A finger guard covers the 116 mm fan opening of an indoor inverter. Eight wire rings form it, and two identical legs, set opposite each other, carry them. Design the leg; we use 6,000 a year.

Take the fan's centre and the panel's outer face as datum.

- Rings: 1.6 mm wire, middle radii 7.5 to 56.5 in steps of 7, middle plane 3.2 mm off the panel. The legs lie on their outer side and must touch every ring.
- Fixing points: four 4.8 mm screws on a 105 mm square, with heads 10.8 across. Each leg takes two neighbouring screws, and is clamped flat on the panel.
- Safety: the rings leave gaps of 5.4 mm, but the smallest one has a hole of 13.4 mm. The two legs must close that to a 12 mm test finger.

The rings weigh 25 g. Vans shake them at three times their weight, 0.8 N.

One leg has to reach two screws, cross all eight rings and help to close the middle. A single bent wire does all three: 1.6 mm mild steel, chrome plated once the guard is welded.

- *V shape.* The arms run at right angles from the fan's centre straight to two screws, so they cross every ring squarely and can be welded there.
- *Nose.* It is bent on a 6 mm radius and passes 2.5 mm from the centre. Two opposite noses divide the 13.4 mm hole into openings smaller than the gaps between rings.
- *Crank.* The wire's middle runs 4.8 mm off the panel, right on the rings. At radius 58.5, beyond the last ring, two 35° bends bring it down 4 mm, flat onto the panel.
- *Eyes.* Each end curls through 290° into an eye 5.0 mm inside and 8.2 mm outside. It passes the 4.8 mm screw, and the 10.8 mm head covers it.

The part in OpenSCAD (millimetres):

```openscad
// Guard leg.

$fn = 96;
eps = 0.01;

FAN_P = 105;
GUARD_WIRE = 1.6;
GUARD_RING_Z = 3.2;  // the rings' middle, off the panel
GUARD_V_R = 6;
GUARD_BEND_R = 2.4;
GUARD_EYE_R = 3.3;
GUARD_EYE_ARC = 290;
GUARD_CRANK_FROM = 58.5;
GUARD_CRANK = 35;
CRANK_L = (GUARD_RING_Z + GUARD_WIRE / 2 - 2 * GUARD_BEND_R * (1 - cos(GUARD_CRANK))) / sin(GUARD_CRANK);
NECK = acos(GUARD_BEND_R / (GUARD_BEND_R + GUARD_EYE_R));
NECK_L = FAN_P / sqrt(2) - (GUARD_BEND_R + GUARD_EYE_R) * sin(NECK) - GUARD_CRANK_FROM
    - 2 * GUARD_BEND_R * sin(GUARD_CRANK) - CRANK_L * cos(GUARD_CRANK);

// each row: straight, turn about the wire, bend, bend radius
GUARD_LEG = [
    [0, 0, 45, GUARD_V_R],
    [GUARD_CRANK_FROM - GUARD_V_R, 90, GUARD_CRANK, GUARD_BEND_R],
    [CRANK_L, 180, GUARD_CRANK, GUARD_BEND_R],
    [NECK_L, 90, NECK, GUARD_BEND_R],
    [0, 180, GUARD_EYE_ARC, GUARD_EYE_R]
];

// A straight piece of wire along +y, run a little into its neighbours.
module straight_wire(length) {
    translate([0, -eps, 0])
        rotate([-90, 0, 0])
            cylinder(d = GUARD_WIRE, h = length + 2 * eps);
}

// A bend that starts at the origin along +y and curves toward +x.
module bent_wire(bend, radius) {
    translate([radius, 0, 0])
        rotate([0, 0, 180 - bend])
            rotate_extrude(angle = bend)
                translate([radius, 0])
                    circle(d = GUARD_WIRE);
}

// Half a leg from row i on, each row starting where the last one ends.
module half_leg(i = 0) {
    if (i < len(GUARD_LEG)) {
        straight = GUARD_LEG[i][0];
        turn = GUARD_LEG[i][1];
        bend = GUARD_LEG[i][2];
        radius = GUARD_LEG[i][3];

        straight_wire(straight);
        translate([0, straight, 0])
            rotate([0, turn, 0]) {
                bent_wire(bend, radius);
                translate([radius, 0, 0])
                    rotate([0, 0, -bend])
                        translate([-radius, 0, 0])
                            half_leg(i + 1);
            }
    }
}

module leg() {
    for (side = [0, 1])
        mirror([0, side, 0])
            translate([GUARD_V_R * (sqrt(2) - 1), 0, GUARD_RING_Z + GUARD_WIRE])
                half_leg();
}

leg();
```
